- One sheet of the stator stack in a servo motor with eight magnet poles; 108 per motor, 2,160,000 a year.
- The sheets carry the magnets' flux, about 0.9 T in the air gap, alternating at 200 Hz at top speed.
- Datum: the shaft axis.
- Inside turns a rotor of 76.6 mm, which needs 0.4 mm of clearance all round.
- Outside, an aluminium frame bored to 117.87 mm (0/-0.035) is shrunk on. It must still grip after losing 0.06 mm when warm.
- A 4 mm pin stands in the frame at the top, its tip 56.5 mm from the axis. The stack slides in along it.
- Twelve coils, one to a tooth, each of 27 turns of 1.14 mm wire over 1.1 mm of insulation, laid by a needle that needs 2.4 mm between neighbouring coils.

Over two million sheets a year belong in a progressive die. M400-50A at 0.5 mm keeps eddy losses modest at 200 Hz.

The outside is 118 mm (-0.05/+0.055), so the cold grip is at least 0.08 mm and 0.02 remains when warm. The bore of 77.6 leaves a 0.5 mm gap.

Each tooth gathers a twelfth of the bore, 20.3 mm. At 11 mm wide it carries 0.9 · 20.3/11 = 1.7 T. Away from the notch, the ring behind the slots takes half that flux through at least 5.1 mm, about 1.8 T, so neither can be much thinner. The tooth sides are parallel, so the coil's layers lie straight. The shoes leave an opening of about 2.7 mm for the needle.

The pin's notch is 4.2 mm wide with its floor at 55.8, which clears the tip by 0.7. It lies behind a tooth, where 4.4 mm of iron is left between each of its corners and the nearest slot. Half the tooth's flux makes 0.9 · 20.3/(2 · 4.4) = 2.1 T there, so these two short necks saturate at the peak. Behind a slot it would leave only about 2 mm of iron.

CAD program (build123d, mm):

```python
"""Stator lamination."""

import math
from build123d import *

SHEET_T = 0.5
STATOR_D, STATOR_BORE, TEETH, TOOTH_W = 118, 77.6, 12, 11
SLOT_IN, SLOT_OUT, SLOT_FLAT, SHOE_HALF = 40, 53, 9.8, 8.7
NOTCH_W = 4.2
NOTCH_FLOOR = 55.8


def polar(radius, angle):
    return radius * math.cos(math.radians(angle)), radius * math.sin(math.radians(angle))


def spun(points, angle):
    c, s = polar(1, angle)
    return [(x * c - y * s, x * s + y * c) for x, y in points]


def slot_outline():
    """The slot that follows the tooth on +x; it opens into the bore."""
    side = [(STATOR_BORE / 2 - 3, SHOE_HALF - 0.4), (SLOT_IN - 0.9, SHOE_HALF + 0.3), (SLOT_IN, SHOE_HALF - 0.6), (SLOT_IN, TOOTH_W / 2), (SLOT_OUT, TOOTH_W / 2), (SLOT_OUT, SLOT_FLAT)]
    return side + spun([(x, -y) for x, y in side[::-1]], 360 / TEETH)


def notch_outline():
    """The one notch, at the top: it runs along the frame's pin as the stator drops in."""
    return [(NOTCH_W / 2, NOTCH_FLOOR), (NOTCH_W / 2, STATOR_D / 2 + 0.6), (-NOTCH_W / 2, STATOR_D / 2 + 0.6), (-NOTCH_W / 2, NOTCH_FLOOR)]


with BuildPart() as sheet:
    with BuildSketch():
        Circle(STATOR_D / 2)
        Circle(STATOR_BORE / 2, mode=Mode.SUBTRACT)
        with PolarLocations(0, TEETH):
            Polygon(*slot_outline(), align=None, mode=Mode.SUBTRACT)
        Polygon(*notch_outline(), align=None, mode=Mode.SUBTRACT)
    extrude(amount=SHEET_T)

result = sheet.part
```
